- Links a robot arm's elbow to the servo that rolls its forearm. Datum: the elbow axis (z), x along the forearm, mm.
- Elbow servo's horn: 19 disc, face at z 17, four M2 threads on a 14 circle. Its M2.5 centre screw, head 4.5, is driven once the fork is on. A like disc on the idle side has its face at z -17. The fork must slide over both from the end.
- Upper arm between them: 24 wide, 30.5 deep, starting 14.3 behind the axis. Folds ±120°.
- Roll servo: rear face at x 30.75, case 40.5 (y) x 20.5 (z), centred on y 0. M1.6 threads at y ±18.5, z ±8.5. A 6 mm rear shaft stands 4.75 out at y 10. Cable sockets at y -8 must stay in reach.
- Four cables and a 3 mm hose pass along the idle side; one cable branches to this servo.
- Gravity 0.39 N m; stall 2.9 N m.
- 200 a year.

Two cheeks and a back plate at right angles, with a cable passage through them, make one resin print. It stands on the back plate with the cheeks upright.

Only the horn-side cheek carries torque. It is 3 mm thick and 22.2 mm wide, so stall bends it at 2,900 / 246 mm³, about 12 MPa. Round bosses thicken the ends. The horn holes are reamed to 3 mm for shouldered screws, so the drive doesn't slip when resin creeps under the heads. A channel 1 mm deep inside each cheek lets the fork slide over the two discs and centres it there.

The 4 mm back plate carries the roll servo on four screws in close holes, with a rib behind it. Folded to 120°, the plate's corner clears the upper arm by just under 1 mm, which sets how close the servo can sit. A slot through plate and rib reaches the sockets. A window in the idle cheek lets the servo's lead in, and the cables are tied to a bridge outside.

The model, in CadQuery:

```python
"""Elbow fork."""

import math
import cadquery as cq

ROLL_OFFSET = 10  # the roll axis passes beside the elbow
SERVO_L, SERVO_W, SERVO_D, SERVO_R = 40.5, 20.5, 23.5, 1.5
SERVO_FACE = SERVO_D / 2
CASE_SCREW_ACROSS, CASE_SCREW_TAIL = 8.5, 28.5  # M1.6 in the corners of both faces
TAIL_HOLES = [(-CASE_SCREW_TAIL, s * CASE_SCREW_ACROSS) for s in (1, -1)]
CASE_HOLES = TAIL_HOLES + [(CASE_SCREW_ACROSS, s * CASE_SCREW_ACROSS) for s in (1, -1)]
STUB_D = 6  # rear shaft
SOCKET_BACK, SOCKET_ASIDE = 18, 4  # two bus sockets in the rear face
HORN_D = 19
HORN_FACE = 17
HORN_CIRCLE = 14
HORN_HOLES = [(HORN_CIRCLE / 2 * math.cos(math.radians(a)), HORN_CIRCLE / 2 * math.sin(math.radians(a))) for a in (45, 135, 225, 315)]
PILOT_D, PILOT_DEPTH = HORN_D + 0.2, 1  # the recess that centres a link on its horn
FITTED_D, FITTED_L = 3, 2  # the horn screws have shoulders, which stand in reamed holes and carry the torque as dowels do
FITTED_PRINTED = FITTED_D - 0.1  # in the links these holes are drawn as printed, with stock for the reamer
HORN_SEAT = HORN_FACE + FITTED_L + 0.05  # where their heads bear: they clamp the link just before the shoulders land
CENTRE_HOLE = 4.8
M16_CLOSE = 1.7
M16_HEAD = 3.4
M2_HOLE, M2_HEAD = 2.4, 4.3
LEAD_IN = 0.5
TICK_W = 0.6
TICK_DEPTH = 0.4
PIN_PITCH = 2
PLUG_T = 3.6
FORK_IN, FORK_OUT, FORK_BOSS = HORN_FACE - PILOT_DEPTH, 19, 20
FORK_R, CHEEK_W, FORK_EDGE, FORK_ROOT_R = 11.3, 22.2, 0.7, 2
WINDOW_EDGE = 1
TIE_W = 2.5
TIE_SPAN = 7.4
BRIDGE_L, BRIDGE_H, TUNNEL_H = 6, 2.5, 1.4  # the bridge on the idle side, to which the cables are tied
ELBOW_TIE_X = 14.5
ELBOW_TIE_Y = 3
ROLL_SERVO = 42.5  # elbow to the middle of the roll servo
ROLL_BACK = ROLL_SERVO - SERVO_FACE
PLATE_MARGIN = 0.6
BACK_PLATE_T = 4
RIB_L, RIB_W, RIB_H = 31, 19, 2.7
BACK_SEAT = 2.4
ELBOW_WINDOW = (20.7, -5.3, 6.5, 8)  # x, y, length, width


def level(z, side=1):
    """The plane at z on the horn side (1) or at -z on the idler side (-1), facing out."""
    return cq.Workplane(cq.Plane(origin=(0, 0, side * z), xDir=(1, 0, 0), normal=(0, 0, side)))


def horn_room(r):
    """What a fork of end radius r gives up to horn and idler: a channel that they slide into, the screw holes and the zero marks."""
    room = level(FORK_BOSS).polarArray(r, 90, 180, 3).box(2.4, TICK_W, 2 * TICK_DEPTH)
    pilot_r = PILOT_D / 2
    for side, hole in ((1, FITTED_PRINTED), (-1, M2_HOLE)):
        channel = (
            level(FORK_IN - 1, side)
            .moveTo(-2 * r, pilot_r)
            .lineTo(0, pilot_r)
            .threePointArc((pilot_r, 0), (0, -pilot_r))
            .lineTo(-2 * r, -pilot_r)
            .close()
            .extrude(PILOT_DEPTH + 1)
        )
        centre = level(HORN_FACE, side).circle(CENTRE_HOLE / 2).extrude(4)
        screws = level(HORN_FACE, side).pushPoints(HORN_HOLES).circle(hole / 2).extrude(4)
        heads = level(HORN_SEAT, side).pushPoints(HORN_HOLES).circle(M2_HEAD / 2).extrude(2)
        room = room.union(channel).union(centre).union(screws).union(heads)
    return room


def cheeks():
    """Both cheeks of the fork, each with a round boss, over the horn or the idler."""
    cheek = (
        level(FORK_IN)
        .box(ROLL_BACK, CHEEK_W, FORK_OUT - FORK_IN, centered=(False, True, False))
        .faces(">Z").edges().fillet(FORK_EDGE)
    )
    boss = (
        level(FORK_IN)
        .circle(FORK_R)
        .extrude(FORK_BOSS - FORK_IN)
        .faces(">Z").edges().fillet(FORK_EDGE)
    )
    return cheek.union(boss).mirror("XY", union=True)


def tie_bridge():
    """Its feet stand on z = 0; the leads lie on it along x, and their tie passes under it."""
    tunnel = cq.Workplane("XY").box(TIE_W + 0.5, TIE_SPAN, TUNNEL_H, centered=(True, True, False))
    return (
        cq.Workplane("XY")
        .box(BRIDGE_L, TIE_SPAN, BRIDGE_H, centered=(True, True, False))
        .edges("|Y and >Z").fillet(WINDOW_EDGE)
        .cut(tunnel)
    )


web = ROLL_BACK - BACK_PLATE_T
seat = cq.Workplane("YZ", origin=(ROLL_BACK, ROLL_OFFSET, 0))

# web between the cheeks
gap = cq.Workplane("XY").box(2 * web, CHEEK_W, 2 * FORK_IN).edges("|Y").fillet(FORK_ROOT_R)
cheek_web = (
    cq.Workplane("XY", origin=(web - FORK_ROOT_R, 0, 0))
    .box(BACK_PLATE_T + FORK_ROOT_R, CHEEK_W, 2 * FORK_IN, centered=(False, True, True))
    .cut(gap)
)

# the roll servo's back plate and its rib
back_plate = (
    cq.Workplane("YZ", origin=(web, 0, 0))
    .rect(SERVO_L + 2 * PLATE_MARGIN, SERVO_W + 2 * PLATE_MARGIN)
    .extrude(BACK_PLATE_T)
    .edges("|X").fillet(SERVO_R + PLATE_MARGIN)
    .faces("<X").edges().fillet(0.6)
)
rib = (
    cq.Workplane("YZ", origin=(web, 0, 0))
    .rect(RIB_L, RIB_W)
    .extrude(-RIB_H)
    .edges("|X").fillet(2.5)
    .faces("<X").edges().fillet(1.5)
)

elbow_tie = (
    tie_bridge()
    .rotate((0, 0, 0), (1, 0, 0), 180)
    .translate((ELBOW_TIE_X, ELBOW_TIE_Y, -FORK_OUT))
)

fork = cheeks().union(cheek_web).union(back_plate.union(rib)).union(elbow_tie)

stub = seat.circle(STUB_D / 2 + 0.1).extrude(-(HORN_FACE - SERVO_FACE))
lead_in = cq.Workplane(
    obj=cq.Solid.makeCone(
        STUB_D / 2 + LEAD_IN,
        STUB_D / 2,
        LEAD_IN,
        pnt=cq.Vector(ROLL_BACK, ROLL_OFFSET, 0),
        dir=cq.Vector(-1, 0, 0),
    )
)
case_screws = seat.pushPoints(CASE_HOLES).circle(M16_CLOSE / 2).extrude(-BACK_PLATE_T)
case_heads = (
    seat.workplane(offset=-BACK_SEAT)
    .pushPoints(CASE_HOLES)
    .circle(M16_HEAD / 2)
    .extrude(-BACK_PLATE_T)
)
sockets = (
    seat.center(-SOCKET_BACK, 0)
    .rect(PLUG_T + 2.6, 2 * (SOCKET_ASIDE + 2.1 * PIN_PITCH))
    .extrude(-BACK_PLATE_T - RIB_H)
    .edges("|X").fillet(1)
)
window = (
    cq.Workplane("XY", origin=(*ELBOW_WINDOW[:2], -FORK_IN + FORK_ROOT_R))
    .rect(*ELBOW_WINDOW[2:])
    .extrude(-FORK_IN)
    .edges("|Z").fillet(2)
)

fork = (
    fork.cut(stub)
    .cut(lead_in)
    .cut(case_screws)
    .cut(case_heads)
    .cut(sockets)
    .cut(window)
    .cut(horn_room(FORK_R))
)

result = fork
```
